Both ends of an underride robot need a cover that runs across the front and round one corner. 200 a year. x is from the centre line, z from the ground.

- Walls 6 mm thick lie behind it; its outer faces are at x 330 and, in front, 692 mm from the middle. The corner is cut off by 33 mm. The seams to the neighbouring covers lie at x −230 in front and 375 mm from the middle on the flank.
- Sensors look through it: 125 × 25 mm at z 190; two of 41 × 16 at x ±129, z 184; a lamp of 31 × 11 at z 151.
- Light strips 128 × 11 mm: two in front, one on the flank.
- A tag reader below has M4 screws at x ±63, z 118, with 7.6 mm heads that must stay free.
- Scanners look out under z 104.
- A plastic corner cap reaches 84 mm from the sharp corner, down to z 208.
- A hood is screwed on at x 0, z 232.

Front, corner and flank are one folded sheet, so no seam falls on the corner. Two 45° bends make the cut-off corner, which a press brake does without special tools.

The sheet is DC01, 3 mm thick. An M4 countersunk head is about 2.5 mm deep, so it sinks flush and still has steel under it. Three such screws and two M5 button screws hold the cover.

The sensors end behind the sheet, so their windows only free the view. The light strips come through it, with 0.2 mm of room all round. In front the lower edge rises from z 104 to 131 at the middle. That passes the reader's screw heads by about 1.4 mm; a straight edge would cover them.

In front the upper edge is at z 222, with a 24 mm tab up to 239 for the hood's screw. Round the corner cap the sheet is cut back 85 mm from the sharp corner, leaving a 1 mm seam.

The model, in CadQuery:

```python
"""Fascia."""

import math

import cadquery as cq

CLEAR = {4: 4.5, 5: 5.5}  # ISO 273 clearance holes
SINK = {4: 8.96}  # ISO 10642 heads
SKIN, SKIN_X, SKIN_Y, CORNER = 3, 330, 692, 33  # the black covers: thickness, outer faces, corner chamfer
SLOT_TOP = 104
SIDE_SEAM = 375
NOSE_SEAM = 230
SEAM = 1
FASCIA_TOP, FASCIA_PEAK, TAB_TOP = 222, 131, 239
DECK_Z = 310
HOOD_SCREW_Z = 232
WALL_TOP = 266
GUSSET_TOP = 208
FASCIA_SIDE = [(393, 121), (642, 121)]
FASCIA_SUNK = (420, 250)
FASCIA_FRONT = [(-190, 212), (190, 212)]
STRIP_L = 128
STRIP_W = 11
STRIP_PLAY = 0.4
FRONT_STRIP, SIDE_STRIP = (143.5, 147, -3.7), (507, 157, -9.7)  # middle, height, slope toward the corner
CAMERA, RANGER, LAMP = (126, 26, 190), (42, 17, 184), (32, 12, 151)  # width, height, z
RANGER_X = 129
CAP = 84

FRONT_FACE = cq.Workplane("XZ", origin=(0, -SKIN_Y, 0))
SIDE_FACE = cq.Workplane("YZ", origin=(SKIN_X, 0, 0))


def upright(points):
    """Selects the upright edges of the cover at the given plan points."""
    a, b = [cq.selectors.NearestToPointSelector((x, y, (SLOT_TOP + WALL_TOP) / 2)) for x, y in points]
    return a + b


def corner_cover(start):
    """A cover with its flank: cut down for the corner cap, with the side light and its screw holes."""
    end = -SIDE_SEAM - SEAM / 2
    shift = SKIN * math.tan(math.radians(22.5))
    outer = [(start, -SKIN_Y), (SKIN_X - CORNER, -SKIN_Y), (SKIN_X, CORNER - SKIN_Y), (SKIN_X, end)]
    inner = [
        (start, SKIN - SKIN_Y),
        (SKIN_X - CORNER - shift, SKIN - SKIN_Y),
        (SKIN_X - SKIN, CORNER - SKIN_Y + shift),
        (SKIN_X - SKIN, end),
    ]
    cap = cq.Workplane(origin=(SKIN_X, -SKIN_Y, GUSSET_TOP - 0.5)).box(
        2 * CAP + 2, 2 * CAP + 2, WALL_TOP, centered=(True, True, False)
    )
    return (
        cq.Workplane("XY", origin=(0, 0, SLOT_TOP))
        .polyline(outer + inner[::-1])
        .close()
        .extrude(WALL_TOP - SLOT_TOP)
        .edges(upright(outer[1:3]))
        .fillet(2 * SKIN)
        .edges(upright(inner[1:3]))
        .fillet(SKIN)
        .cut(cap)
        .copyWorkplane(SIDE_FACE)
        .pushPoints([(-SIDE_STRIP[0], SIDE_STRIP[1])])
        .slot2D(STRIP_L + STRIP_PLAY, STRIP_W + STRIP_PLAY, -SIDE_STRIP[2])
        .pushPoints([(-y, z) for y, z in FASCIA_SIDE])
        .circle(CLEAR[5] / 2)
        .cutBlind(-SKIN)
        .copyWorkplane(SIDE_FACE)
        .pushPoints([(-FASCIA_SUNK[0], FASCIA_SUNK[1])])
        .cskHole(CLEAR[4], SINK[4], 90, depth=SKIN + 1)
    )


def window(size, x, radius):
    """The cutter for a rounded window in the front."""
    w, h, z = size
    return (
        cq.Workplane("XZ", origin=(x, -SKIN_Y, z))
        .rect(w, h)
        .extrude(-SKIN)
        .edges("|Y")
        .fillet(radius)
    )


# the lower peak, and the top edge with its tab
fascia = (
    corner_cover(SEAM / 2 - NOSE_SEAM)
    .copyWorkplane(FRONT_FACE)
    .polyline([(0, FASCIA_PEAK), (220, SLOT_TOP), (-220, SLOT_TOP)])
    .close()
    .cutBlind(-SKIN)
    .copyWorkplane(FRONT_FACE)
    .polyline([
        (12, TAB_TOP), (12, FASCIA_TOP), (260, FASCIA_TOP), (260, DECK_Z),
        (-260, DECK_Z), (-260, FASCIA_TOP), (-12, FASCIA_TOP), (-12, TAB_TOP),
    ])
    .close()
    .cutBlind(-SKIN)
    .edges(
        cq.selectors.NearestToPointSelector((12, SKIN / 2 - SKIN_Y, TAB_TOP))
        + cq.selectors.NearestToPointSelector((-12, SKIN / 2 - SKIN_Y, TAB_TOP))
    )
    .fillet(4)
)

for size, x, r in ((CAMERA, 0, 11), (RANGER, RANGER_X, 2), (RANGER, -RANGER_X, 2), (LAMP, 0, 4)):
    fascia = fascia.cut(window(size, x, r))

# the front lights and the screw holes
fascia = (
    fascia.copyWorkplane(FRONT_FACE)
    .pushPoints([(FRONT_STRIP[0], FRONT_STRIP[1])])
    .slot2D(STRIP_L + STRIP_PLAY, STRIP_W + STRIP_PLAY, FRONT_STRIP[2])
    .pushPoints([(-FRONT_STRIP[0], FRONT_STRIP[1])])
    .slot2D(STRIP_L + STRIP_PLAY, STRIP_W + STRIP_PLAY, -FRONT_STRIP[2])
    .pushPoints([(0, HOOD_SCREW_Z)])
    .circle(CLEAR[4] / 2)
    .cutBlind(-SKIN)
    .copyWorkplane(FRONT_FACE)
    .pushPoints(FASCIA_FRONT)
    .cskHole(CLEAR[4], SINK[4], 90, depth=SKIN + 1)
)

result = fascia
```
